- Centres the rotor of a small outrunner motor in its two bearings, and keeps it from lifting off.
- Datum: lower face of the lower bearing, heights upward.
- Two ball bearings, bore 2 mm, lie between heights 0 and 7.9 mm. The shaft is a push fit in both.
- A plastic rotor hub is moulded round the upper end, from 7.9 to 10.8 mm, and must not slip off endwise.
- Under the lower bearing come a 0.3 mm shim and a DIN 6799 clip, size 1.5, 0.4 mm thick.
- The rotor turns at up to 12,000 rpm and pulls upward with 0.8 N. Blades that strike a wall try to bend the shaft.
- Four motors a craft make 400,000 shafts a year, fed by machine into the hub's mould.

A 2 mm pin that must fit two bearings and survive blade strikes calls for hardened, ground steel; I choose stainless 420. Blanks are cut from wire and chamfered on a header, which suits 400,000 a year. They are then grooved on a lathe, hardened and ground.

The length is 12.4 mm: from the top of the hub, through both bearings, to 1.6 mm below them. The clip's groove is 1.5 mm in diameter and 0.45 mm wide, directly below the shim. The steel left beyond it is 0.85 mm long, ample for a pull of 0.8 N.

The hub needs a key against slipping off, and a second groove does that when plastic flows into it. I make it identical and put it at the same 0.85 mm from the other end. The shaft is then the same both ways round, so the feeder need not turn it.

The part in build123d (millimetres):

```python
"""Motor shaft. z = 0 lies 4.2 mm above the lower face of the lower bearing, heights upward."""

import math
from build123d import *

DRAFT = 1
MOTOR_SEAT = -4.2
EDGE_BREAK = 0.2
BEARING = (2, 5, 2.5)
SHAFT_Z = (-5.8, 6.6)
GROOVE = (1.5, 0.45)
SHIM = (3, 0.3)  # chosen from 0.1 to 0.5 thick to set the end float
CLIP_SEAT = MOTOR_SEAT - SHIM[1]
GROOVES_Z = (CLIP_SEAT, sum(SHAFT_Z) - CLIP_SEAT + GROOVE[1])  # alike at both ends: one takes the clip, one keys the rotor hub


def tan(degrees):
    return math.tan(math.radians(degrees))


def peg(x, y, d, z0, z1, draft=DRAFT / 2, plane=Plane.XY):
    """A round boss or core pin of diameter d at z0, narrowing toward z1."""
    foot, height = Plane((x, y, z0), x_dir=(1, 0, 0), z_dir=(0, 0, z1 - z0)), abs(z1 - z0)
    return plane * (Solid.make_cone(d / 2, d / 2 - height * tan(draft), height, foot) if draft else Solid.make_cylinder(d / 2, height, foot))


# ground, with a groove near each end
with BuildPart() as shaft:
    add(peg(0, 0, BEARING[0], *SHAFT_Z, 0))
    chamfer(shaft.edges().filter_by(GeomType.CIRCLE), EDGE_BREAK)
    with BuildSketch(*[Plane.XY.offset(z - GROOVE[1]) for z in GROOVES_Z]):
        Circle(BEARING[0])
        Circle(GROOVE[0] / 2, mode=Mode.SUBTRACT)
    extrude(amount=GROOVE[1], mode=Mode.SUBTRACT)

result = shaft.part
```
